Under a robot arm's base, a belt pulley hangs on a reducer's input shaft far above it. A ball bearing beside the teeth is to take the belt's sideways pull, and this part holds that bearing.

Datum: the pulley's axis, and the base's machined underside at z = 0, with z downwards.
- Bearing: 50 × 65 × 7, its middle at z = 3. Its outer ring must not creep.
- Base: four M5 threads at x ±27, y ±46, in two ledges. Between them, over y ±36, the underside is open. The reducer already centres the pulley, whose axis can lie a few tenths of a millimetre off this pattern.
- Room: x ±43, y ±53.5 with corners of radius 12. The pulley's flange turns at z = 8.5.
- Load: 320 N sideways, from two belt strands at 160 N each. The belt's middle runs at z = 15, and the reducer holds the shaft about 83 above the bearing's middle.
- Dry, closed room; 50 a year.

A flat plate, 6 thick, puts its own middle at z = 3, right on the bearing's, so the belt's pull doesn't tilt the ring. The 7 mm bearing stands out by 0.5 on each side, and 2 remain to the turning flange.

The bore is 64.97 for a light press on the 65 ring, with a small lead-in at one face. The screw holes are 6 for M5, so the plate can shift by 0.5 each way. It is hung loosely, finds its centre on the bearing, and is tightened last. With a fixed position it would fight the reducer over where the shaft runs.

At 78 × 104 it leaves 6.5 beside the bore and stays inside the machined face. The belt pulls 12 below the bearing, so the plate carries 320 × 95 / 83 = 366 N, for which 6061-T6 is ample. The outline is simple and only the bore needs accuracy, so a flat blank is milled and then anodised with the bore masked: a coat of 0.01 would narrow it by about as much, a third of the press.

The part in FreeCAD (millimetres):

```python
"""J1 bearing plate. Z points up: Z = 6, the face with the bore's lead-in, lies on the base's underside, the brief's z = 0."""

import FreeCAD as App
import Part
from FreeCAD import Vector

STEADY, STEADY_T, STEADY_SEAT = (78, 104), 6, 64.97  # the plate of the 6810 that takes the J1 belt's pull
Z = Vector(0, 0, 1)


def corners(w, h):
    return [(i * w / 2, j * h / 2) for i, j in ((-1, -1), (1, -1), (1, 1), (-1, 1))]


def rounded(w, h, t, r):
    box = Part.makeBox(w, h, t, Vector(-w / 2, -h / 2, 0))
    return box.makeFillet(r, [e for e in box.Edges if e.BoundBox.ZLength > t / 2])


def seat(at, out, d, depth):
    """A bored seat with a lead-in chamfer."""
    bore = Part.makeCylinder(d / 2, depth - 0.5, at - out * depth, out)
    lead_in = Part.makeCone(d / 2, d / 2 + 0.7, 0.7, at - out * 0.5, out)
    return bore.fuse(lead_in)


STEADY_SCREWS = corners(54, 92)

plate = rounded(*STEADY, STEADY_T, 10)
plate = plate.cut(seat(Z * STEADY_T, Z, STEADY_SEAT, STEADY_T + 1))
for x, y in STEADY_SCREWS:
    plate = plate.cut(Part.makeCylinder(6 / 2, STEADY_T + 2, Vector(x, y, -1)))

result = plate.removeSplitter()
Part.show(result)
```
